A sliding plate carrier is pulled by a toothed belt of cut length. This part hangs under the carrier and grips both belt ends.

- Datum: the carrier's underside and the belt strand's middle line.
- Belt: GT2, 2 mm pitch, 6 mm wide, 1.2 mm thick as clamped. It stands on edge, from 6 to 12 mm below the carrier. Its teeth face the returning strand, 10.9 mm away.
- A steel strip of 24 x 6 x 1 mm lies against the belt's back to spread the pressure.
- Carrier: 5 mm thick, with two screw holes for M3 x 8, 6 mm either side of the clamp's middle and 4.5 mm off the strand, on the side of the belt's back.
- Room: the deck is 14 mm below the carrier. At the ends of travel a pulley comes within 12.5 mm of the clamp's middle.
- Pull: 0.14 Nm / 5.1 mm = 27 N, plus 8 N of tension.
- The fitters must be able to release the belt with hand tools.
- 400 a year.

Both belt ends have to be held in the short space between the pulleys, so teeth carry the pull and friction isn't relied on. The clamp is a 6061 block of 24 x 12 x 12.5 mm, milled. It leaves at least 0.5 mm to the pulleys at the ends of travel and 1.5 mm to the deck.

- A slit 2.6 mm wide is open below and at both ends, so the belt is pushed in from underneath. Belt and strip fill 2.2 mm of it.
- One wall has twelve grooves of 1.2 mm diameter on the 2 mm pitch. They are drilled before the slit is milled. Each belt end gets six, and 35 N / 6 is about 6 N a tooth.
- Two M3 set screws from the side press the strip on the belt, one behind each end. They turn in 6 mm of thread.
- The carrier's M3 threads are 4 mm deep. The screws enter by 3 mm, and 2 mm of metal stays between these holes and the set screws.

CAD program (OpenSCAD, mm):

```openscad
// Belt clamp.

$fn = 96;

CORE = 2.5;  // tap drill for M3
BELT_W = 6;
BELT_T = 1.2;
CARRIER_Z = 14;
BELT_Z = 2;
CLAMP_H = 12.5;
CLAMP_SCREWS = [[-6, -4.5], [6, -4.5]];
CLAMP_L = 24;
SLIT_H = BELT_W + 0.7;
TOOTH_D = 1.2;
CLAMP_TEETH = [for (x = [1 - CLAMP_L / 2 : 2 : CLAMP_L / 2 - 1]) [x, BELT_T / 2 + 0.2]];  // GT2
CLAMP_GRUBS = [for (p = CLAMP_SCREWS) [p[0], -8, BELT_Z + BELT_W / 2 - CARRIER_Z]];
eps = 0.01;

module rect(x0, x1, y0, y1, r = 0) {
    translate([x0 + r, y0 + r])
        offset(r = r)
            square([x1 - x0 - 2 * r, y1 - y0 - 2 * r]);
}

// A hole down from the origin.
module hole(d, depth) {
    translate([0, 0, -depth])
        cylinder(d = d, h = depth + eps);
}

// Blind thread, with the tap drill's run-out.
module tapped(m, depth) {
    hole(CORE, depth + m / 2);
    hole(m, depth);
}

module slit() {
    translate([0, 0, -CLAMP_H - eps])
        linear_extrude(SLIT_H + eps) {
            rect(-CLAMP_L, CLAMP_L, BELT_T / 2 - 2.6, BELT_T / 2);
            for (p = CLAMP_TEETH)
                translate(p)
                    circle(d = TOOTH_D);
        }
}

module clamp() {
    difference() {
        translate([0, 0, -CLAMP_H])
            linear_extrude(CLAMP_H)
                rect(-CLAMP_L / 2, CLAMP_L / 2, -8, 4, 1);
        slit();
        for (p = CLAMP_GRUBS)
            translate(p)
                rotate([90, 0, 0])
                    hole(3, 7);
        for (p = CLAMP_SCREWS)
            translate(p)
                tapped(3, 4);
    }
}

clamp();
```
